The front rod of a 16 mm pneumatic cylinder pushes, pulls and turns a small tool. Its rear end, z = 0, meets the piston, and a thrust washer of 8 mm bore, 0.5 mm thick, lies round it there. A 5.37 mm round stud enters 14 mm and is bonded in, with a 2 mm cross pin. Retracted, a 10 mm bush spans z = 107.6 to 119.6 and the seal housing ends at z = 128.1; the rod then travels 100 mm forward, and up to 0.9 mm more as an end cushion gives. The tool hub has an 8 mm H7 bore, 20 mm deep, with a 2 x 2 x 16 key and an M3 retaining screw. Loads are 136 N outward, 98 N inward, 1.66 N m, and 3.3 N sideways at the middle of the hub. The hub must stay 6 mm clear of the housing. We order 1,500 a year.

With 6 mm of clearance and a 20 mm seat, the rod is 154.1 mm long. I turn it from 303 stainless, grind it all along and plate it with 10 µm of nickel, to 10 f8 for bush and seal and 8 g7 for the hub.

At full stroke, 3.3 N acts 130 mm ahead of the bush and bends the rod with about 5 MPa. The 6.8 mm core beside the keyway sees about 28 MPa in torsion.

The cross pin needs care. At full stroke the bush reaches back to z = 7.6, so I put the 2 mm hole at z = 6, where its edge rests 0.6 mm short of the bush. As the cushion gives, it can enter by up to 0.3 mm, so wear there is to be tested. The stud bore is reamed 14.5 mm deep, so the stud never bottoms.

The rear end is turned down to 7.9 mm over 0.6 mm, which leaves the washer free to turn. The tool seat has a keyway 1.2 mm deep and an M3 thread, 9 mm deep.

The part in OpenSCAD (millimetres):

```openscad
// Piston rod.

$fn = 96;
eps = 0.01;

LEAD = 0.5;
DRILL_POINT = 140;
PITCH = 0.5;  // M3
RING_L = 8.5;
REAR_L = 11.5;
FRONT_L = 11;
ADAPTER_L = 11;
BARREL_L = 96;
CAP_L = 18;
NOSE_L = 22;
X_FRONT = RING_L + REAR_L;
X_ADAPTER = X_FRONT + FRONT_L;
X_BARREL = X_ADAPTER + ADAPTER_L;
X_CAP = X_BARREL + BARREL_L;
X_NOSE = X_CAP + CAP_L;
SPIGOT_REAR = 3.8;
RING_MAGNET_T = 2.5;
WASHER_BORE = 8;
WASHER_T = 0.5;
WASHER_PLAY = 0.1;
WASHER_SEAT_D = WASHER_BORE - WASHER_PLAY;
WASHER_SEAT_L = WASHER_T + WASHER_PLAY;
PISTON_BODY_L = 11.2;
PISTON_BOSS_L = RING_MAGNET_T + WASHER_SEAT_L;
PISTON_L = PISTON_BOSS_L + PISTON_BODY_L;
X_CUSHION = X_BARREL - SPIGOT_REAR;
X_PISTON = X_CUSHION + WASHER_T - PISTON_BOSS_L;
X_ROD = X_PISTON + PISTON_L;
// once plated, rod 10 f8 and tool seat 8 g7
ROD_D = 10;
ROD_PLAY = 0.04;
ROD_PROUD = 6;
SEAT_D = 8;
SEAT_PLAY = 0.03;
SEAT_L = 20;
X_TIP = X_NOSE + NOSE_L + ROD_PROUD + SEAT_L;
ROD_L = X_TIP - X_ROD;
// DIN 6885 A
KEY_W = 2;
KEY_L = 16;
KEY_DEPTH = 1.2;
KEYWAY_W = KEY_W - 0.02;  // P9
END_THREAD = 9;  // M3 in the tool end
STUD_D = 5.4;
STUD_SEAT = 14;
CROSS_PIN_D = 2;
CROSS_PIN_AT = 6;

ROD_R = (ROD_D - ROD_PLAY) / 2;
SEAT_R = (SEAT_D - SEAT_PLAY) / 2;
ROD_OUT = [
    [0, 0],
    [WASHER_SEAT_D / 2, 0],
    [WASHER_SEAT_D / 2, WASHER_SEAT_L],
    [ROD_R, WASHER_SEAT_L],
    [ROD_R, ROD_L - SEAT_L - LEAD],
    [ROD_R - LEAD, ROD_L - SEAT_L],
    [SEAT_R, ROD_L - SEAT_L],
    [SEAT_R, ROD_L - LEAD],
    [SEAT_R - LEAD, ROD_L],
    [0, ROD_L]
];
KEY_AT = ROD_L - SEAT_L / 2;
STUD_REAMED = STUD_SEAT + 0.5;
STUD_DRILLED = STUD_SEAT + 1.5;
STUD_DRILL_D = STUD_D - 0.2;

// A hole up from z = 0, with a flat floor or the drill's point.
module hole(d, depth, point = false) {
    tip = point ? d / 2 / tan(DRILL_POINT / 2) : 0;
    rotate_extrude()
        polygon(concat(
            [[0, -eps], [d / 2, -eps], [d / 2, depth]],
            [[0, depth + tip]]
        ));
}

function drill_depth(thread) = thread + 2.5 * PITCH;

// A blind tapped hole up from z = 0.
module tapped(d, thread) {
    hole(d, thread);
    hole(d - PITCH, drill_depth(thread), point = true);
}

module keyway() {
    translate([0, SEAT_D / 2 - KEY_DEPTH, KEY_AT])
        hull()
            for (side = [-1, 1])
                translate([0, 0, side * (KEY_L - KEY_W) / 2])
                    rotate([-90, 0, 0])
                        cylinder(d = KEYWAY_W, h = KEY_W);
}

difference() {
    rotate_extrude() polygon(ROD_OUT);

    hole(STUD_D, STUD_REAMED);
    hole(STUD_DRILL_D, STUD_DRILLED, point = true);

    translate([0, 0, ROD_L])
        mirror([0, 0, 1])
            tapped(3, END_THREAD);

    keyway();

    translate([0, 0, CROSS_PIN_AT])
        rotate([0, 90, 0])
            cylinder(d = CROSS_PIN_D, h = 2 * ROD_D, center = true);
}
```
